The nose of a robot vacuum rests on one swivelling roller. This part holds the roller and turns with it.

Datum: the vertical swivel axis, heights from the floor.

1. Roller: 26 mm diameter, 18 mm wide, on a 3 mm steel pin that must not turn or creep out.
2. A 4 mm steel stem with a 7 x 1.3 mm head rises through the part into a plain socket. The socket's face is at 33.2 mm and its mouth is 5 mm wide.
3. The well round it has a radius of 19.8 mm at 12 mm high and 19.4 mm at the roof, 33.2 mm high.
4. It must trail by itself in any direction of travel, without end stops.
5. Load: up to 10 N, at 0.3 m/s, among hair and grit.
6. 100,000 a year.

To trail, the roller must sit behind the swivel axis. The well allows little: with 5.5 mm of trail the roller's edges reach 18.8 mm from the axis, inside the 19.8 mm wall.

The part turns against the socket's face on a boss 7.8 mm across. With 10 N on about 28 mm² the mean pressure is 0.36 MPa. But the floor pushes up 5.5 mm behind the axis, outside the boss's 3.9 mm radius, so the boss bears mainly on its rear edge, and the stem takes the rest of the tilt in its socket. Even if only a tenth of the face bears, the pressure is 3.6 MPa, which acetal stands in slow swivelling without a washer. The top lies 2.5 mm above the roller, so the stem's head clears it.

Two cheeks, about 2.1 mm thick at the pin, stand 0.5 mm off the roller's ends. Their 2.95 mm holes grip the 3 mm pin, and the 3.95 mm centre hole grips the stem. A round skirt of 18.8 mm radius leaves a gap of just under 1 mm to the well, which keeps most hair away from the stem. It is injection moulded, with two side core pins for the cross holes.

The model, in build123d:

```python
"""Caster fork."""

import math
from build123d import *

DRAFT = 1.0
RIB_DRAFT = 0.5
TRAIL = 5.5
ROLLER_D = 26
ROLLER_W = 18
ROLLER_PIN = (3, 23.5)
FORK_R = 18.8
FORK_Z = 28.5
SKIRT_Z = 21
CASTER_ROOF = 33.2
STEM_D = 4


def lean(height, draft=DRAFT):
    return height * math.tan(math.radians(draft))


def outline(*corners):
    """A polygon; a corner's third number is its radius."""
    area = sum(a[0] * b[1] - a[1] * b[0] for a, b in zip(corners, corners[1:] + corners[:1]))
    with BuildSketch() as sketch:
        Polygon(*[c[:2] for c in corners[::1 if area > 0 else -1]], align=None)
        for x, y, r in (c for c in corners if len(c) == 3):
            fillet(sketch.vertices().sort_by_distance((x, y, 0))[0], r)
    return sketch.face()


def rect(x0, x1, y0, y1, r=0):
    return outline(*[(x, y, r) if r else (x, y) for x, y in ((x0, y0), (x1, y0), (x1, y1), (x0, y1))])


def hull(*circles):
    """The outline round circles (x, y, r) that are listed counter-clockwise."""
    pairs = list(zip(circles, circles[1:] + circles[:1]))
    ways = [math.atan2(b[1] - a[1], b[0] - a[0]) - math.acos((a[2] - b[2]) / math.dist(a[:2], b[:2])) for a, b in pairs]
    on = lambda c, way: (c[0] + c[2] * math.cos(way), c[1] + c[2] * math.sin(way))
    with BuildSketch() as sketch:
        with BuildLine():
            for k, (a, b) in enumerate(pairs):
                ThreePointArc(on(a, ways[k - 1]), on(a, ways[k - 1] + (ways[k] - ways[k - 1]) % math.tau / 2), on(a, ways[k]))
                Line(on(a, ways[k]), on(b, ways[k]))
        make_face()
    return sketch.face()


def pad(face, z0, z1, draft=DRAFT):
    """An outline at z0, extruded up or down to z1; it narrows on the way by the draft."""
    way = (0, 0, math.copysign(1, z1 - z0))
    solid = extrude(Pos(0, 0, z0) * face, abs(z1 - z0), dir=way, mode=Mode.PRIVATE).solid()
    sides = [f for f in solid.faces() if abs(f.normal_at().Z) < 0.5]
    return solid.draft(sides, Plane((0, 0, z0), z_dir=way), draft) if draft else solid


def pin(d, z0, z1, draft=0):
    """A round pad about the z axis."""
    return spun((0, z0), (d / 2, z0), (d / 2 - lean(abs(z1 - z0), draft), z1), (0, z1))


def spun(*corners, arc=360):
    """A profile (r, z) revolved about the z axis."""
    return revolve(Plane.XZ * outline(*corners), Axis.Z, arc, mode=Mode.PRIVATE).solid()


def rod_x(d, x0, x1, y, z):
    return Plane((0, y, z), x_dir=(0, 0, 1), z_dir=(1, 0, 0)) * pin(d, x0, x1)


def join(*solids):
    add(list(solids))


def cut(*solids):
    add(list(solids), mode=Mode.SUBTRACT)


def at_each(points, solid):
    return [Pos(*p[:2]) * solid for p in points]


def handed(*solids):
    return [*solids, *(s.mirror(Plane.YZ) for s in solids)]


def holes(points, d, z0, z1, draft=0):
    cut(*at_each(points, pin(d, z0, z1, draft)))


CHEEK_X, CHEEK_T, ROLLER_PIN_HOLE = ROLLER_W / 2 + 0.4, 2.3, ROLLER_PIN[0] - 0.05


def roller_pin_holes():
    return handed(rod_x(ROLLER_PIN_HOLE, CHEEK_X - 0.1, FORK_R + 2, TRAIL, ROLLER_D / 2))


with BuildPart() as fork:
    join(spun((0, FORK_Z), (FORK_R - 1.8, FORK_Z, 1), (FORK_R - 1.6, SKIRT_Z), (FORK_R, SKIRT_Z), (FORK_R - 0.2, FORK_Z + 2, 2.5), (4, FORK_Z + 2), (3.9, CASTER_ROOF), (0, CASTER_ROOF)))
    cheek = pad(rect(CHEEK_X - 0.05, CHEEK_X + CHEEK_T, -4, TRAIL + 5), FORK_Z, 5, RIB_DRAFT) & Plane.YZ * pad(hull((TRAIL, ROLLER_D / 2, 4.2), (3, FORK_Z, 9)), 0, FORK_R, 0)
    join(*handed(cheek))
    cut(*roller_pin_holes())
    holes([(0, 0)], STEM_D - 0.05, FORK_Z, CASTER_ROOF)

result = fork.part
```
